- Holds the emergency stop button beside a robot's deck, where a palm can hit it from above or from the side.
- Datum: floor midway between the axles; x rearward, y right, z up.
- Deck: underside at z 198. Two M3 countersunk screws come through at x 64 and 86, y 113, and reach 6 mm below it. Its edge is folded down to z 189 between y 121 and 125.
- Button: 22 mm bush, clamped by a nut within 12 mm of thread; mounting face centred at x 75, y 141.5, z 174.5, leaning outward 45°. Its head stands 15 mm off that face.
- Blow: 100 N downward on the head.
- The background must be yellow (ISO 13850).
- Indoor use, 20 a year.

The arm has to dip under the deck's folded edge and rise no higher than z 188.5, so that neck is the weak section. It is 36 wide and 6.2 mm deep. With the blow 32 mm out, bending is 100 × 32 / 231 = 14 MPa.

Yellow PETG needs no paint. I print the bracket on its side, so the layers run from deck to button and the bending pulls along them, where I allow 35 MPa.

Under the deck it reaches back to y 92, 21 mm behind the screws. That heel presses up against the sheet and holds the screws' pull to 100 × 60 / 21 = 286 N, shared by two brass inserts in 4 mm holes.

The panel is 6 mm thick, leaving thread for the nut. Its 22.3 mm hole has nearly 7 mm of plastic at each side. Outline corners are rounded 1.5 mm.

The model, in CadQuery:

```python
"""Stop bracket. Hangs under the deck, passes below its folded edge, and ends in the stop button's panel"""

import math
import cadquery as cq

SIDES = (-1, 1)
EDGE = 0.3  # lead-in chamfer
DECK_WIDTH = 250
DECK_TOP = 200
DECK_SHEET = 2
DECK_BEND = 2
DECK_EDGE = 11
DECK_UNDER = DECK_TOP - DECK_SHEET
STOP_AT = (75, 141.5, 174.5)
STOP_LEAN = 45
STOP_D = 22
STOP_PANEL = 6
BRACKET_WIDTH = 36
STOP_SCREWS = [(STOP_AT[0] + end * 11, 113) for end in SIDES]
INSERT_D = 4
PAD_DEPTH = 8

lean = math.radians(STOP_LEAN)
STOP = cq.Plane(origin=STOP_AT, xDir=(1, 0, 0), normal=(0, math.sin(lean), math.cos(lean)))

edge, under, half = DECK_WIDTH / 2 - DECK_SHEET - DECK_BEND - 0.5, DECK_TOP - DECK_EDGE - 0.5, BRACKET_WIDTH / 2
heel, rise = STOP_SCREWS[0][1] - 21, (under - STOP_AT[2]) / math.sin(lean)
panel = [
    STOP.toWorldCoords((0, along, depth)).toTuple()[1:]
    for along, depth in ((-rise, 0), (half - 1, 0), (half - 1, -STOP_PANEL), (1 - half, -STOP_PANEL))
]
corners = [
    (heel, DECK_UNDER),
    (edge, DECK_UNDER),
    (edge, under),
    *panel,
    (STOP_SCREWS[0][1] - 3, panel[-1][1]),
    (heel, DECK_UNDER - 5),
]

bracket = (
    cq.Workplane("YZ", origin=(STOP_AT[0] - half, 0, 0))
    .polyline(corners)
    .close()
    .extrude(BRACKET_WIDTH)
    .edges("|X")
    .fillet(1.5)
)

# A bore with a lead-in chamfer at its mouth.
bore = STOP_D + 0.3
bracket = bracket.copyWorkplane(cq.Workplane(STOP)).cskHole(bore, bore + 2 * EDGE, 90, depth=STOP_PANEL)

bracket = (
    bracket.copyWorkplane(cq.Workplane("XY", origin=(0, 0, DECK_UNDER)))
    .pushPoints(STOP_SCREWS)
    .hole(INSERT_D, PAD_DEPTH)
)

result = bracket
```
